Copper joints settle, so in this fuse switch a screw loads three nested disc springs that keep 2,000 N on each conductor. Heights count from the conductor's face: a washer with a 6.4 mm bore fills 0 to 3 mm, the springs, bored 6.2 mm, reach 5.2 mm under load and 5.1 mm when flat, and a steel clamp's crown is tapped M5 from 9.5 to 14.5 mm. The screw pushes on the springs from inside the clamp, must keep springs and washer in line, and must not fall out when slackened; an electrician turns it from the front to 2 N m, with a key that comes through a 4 mm bore; the need is 12,000 a year, for dry air.

This screw pushes away from its key, so its flange sits at the inner end. It goes into the clamp from behind, and the 9 mm flange cannot follow the M5 thread out. The flange also covers the inner rim of the springs, where they bear.

Below it a 6 mm pin centres springs and washer. It is 4.6 mm long, so even with the springs flat it stops 0.5 mm short of the conductor and takes none of their load. The threaded shank is 8 mm long. Under load it ends 0.7 mm beyond the crown, so all 5 mm of thread are used.

A 2.5 mm hexagon socket, 3 mm deep, leaves only about 0.56 mm between its corners and the thread's root. That thin wall takes the 2 N m, so the screw is of 23MnB4, hardened and tempered to 36 HRC. It is headed from 6 mm wire, the size of the pin, then rolled and zinc-plated.

The model, in CadQuery:

```python
"""Clamp screw. Socket screw, put in from behind. Its flange presses the disc springs and keeps it captive; its pin guides them. Z = 0 bears on the springs"""

import math

import cadquery as cq

CLAMP_THREAD = 5
CLAMP_SCREW_L, CLAMP_FLANGE_D, CLAMP_FLANGE_T, CLAMP_PIN_D, CLAMP_PIN_L = 8, 9, 2, 6, 4.6
CLAMP_KEY, CLAMP_KEY_DEPTH = 2.5, 3

r, flange, pin, top = CLAMP_THREAD / 2, CLAMP_FLANGE_D / 2, CLAMP_PIN_D / 2, CLAMP_FLANGE_T + CLAMP_SCREW_L
screw = (
    cq.Workplane("XZ")
    .polyline([(0, top), (r - 0.4, top), (r, top - 0.4), (r, CLAMP_FLANGE_T), (flange, CLAMP_FLANGE_T), (flange, 0), (pin, 0),
               (pin, 0.3 - CLAMP_PIN_L), (pin - 0.3, -CLAMP_PIN_L), (0, -CLAMP_PIN_L)])
    .close()
    .revolve(360, (0, 0), (0, 1))
)
socket = (
    cq.Workplane("XY", origin=(0, 0, top))
    .polygon(6, CLAMP_KEY / math.cos(math.pi / 6))
    .extrude(-CLAMP_KEY_DEPTH)
)

result = screw.cut(socket)
```
